Under the front door of a glazed prize cabinet runs a member that stops the closing door and holds the top of a fixed pane below it. It fits between posts 890 mm apart; with depths from the cabinet's front face and heights from the door's lower edge, the door is 16 mm thick, about 11 kg and flush in front, and the pane's rubber channel centres 11 mm deep, ends 14 mm down and wants a seat 8.4 mm wide and 10 mm deep. Brackets bear on the member's rear face, 28 mm deep, with a 4.2 mm tapping screw 13 mm down and 424 mm each side of the middle; no more than 30 mm below the door may be hidden, the door's own frame hides 40 mm above its edge, and the yearly need is 200, for indoor use.

The door should land along its whole width, not on two small stops. An extruded lip does this, and the same profile can hold the pane. I choose 6063-T6, sawn to 890 mm, drilled in a jig and anodised.

The body is 28 mm deep and 22 mm high with 2 mm outer walls. Its top lies 2 mm below the door, so the door swings clear. A lip 2 mm thick rises 10 mm from it, with its front face 16 mm back. The shut door is then flush in front and overlaps the lip by 8 mm, out of sight behind the door's frame.

The slot in the underside is 8.4 mm wide and 10 mm deep, as the pane's channel asks. A hollow 8 mm high remains above it. The two bracket screws cut their threads in 3.3 mm pilots at mid-height of the rear wall.

CAD program (OpenSCAD, mm):

```openscad
// Door sill.

$fn = 96;
eps = 0.01;

width = 980;
post_face = 45;
frame_depth = 28;  // sections of posts and rails
frame_wall = 2;
slot_y = 11;  // glazing slot
slot_width = 8.4;
slot_depth = 10;
slim_rail = 22;  // height of the sill's body, without the lip
stop_lip = 10;
front_span = width - 2 * post_face;
bracket_screw = 66;
pilot = 3.3;  // pilot hole of a 4.2 ISO 7049 tapping screw; in the 2 mm walls it holds by DIN 7975
door_t = 16;
edge_r = 1;

module rect(x0, x1, y0, y1) {
    translate([x0, y0]) square([x1 - x0, y1 - y0]);
}

// A hollow rail, drawn in depth and height from its lower outer corner.
module rail_section(height) {
    near = slot_y - slot_width / 2;
    far = slot_y + slot_width / 2;
    w = frame_wall;

    difference() {
        union() {
            difference() {
                hull() {
                    for (y = [edge_r, height - edge_r])
                        translate([edge_r, y]) circle(edge_r);
                    rect(edge_r, frame_depth, 0, height);
                }
                rect(w, frame_depth - w, w, height - w);
            }
            rect(near - 1.5, far + w, w / 2, slot_depth + w);
        }
        rect(near, far, -eps, slot_depth);
    }
    rect(door_t, door_t + w, height - w / 2, height + stop_lip);
}

module bracketed_rail(span, height) {
    difference() {
        rotate([90, 0, 90])
            linear_extrude(height = span, center = true)
                rail_section(height);
        for (k = [-1, 1])
            translate([k * (span / 2 + post_face - bracket_screw), frame_depth + eps, height / 2])
                rotate([90, 0, 0])
                    cylinder(d = pilot, h = frame_wall + 2 * eps);
    }
}

bracketed_rail(front_span, slim_rail);
```
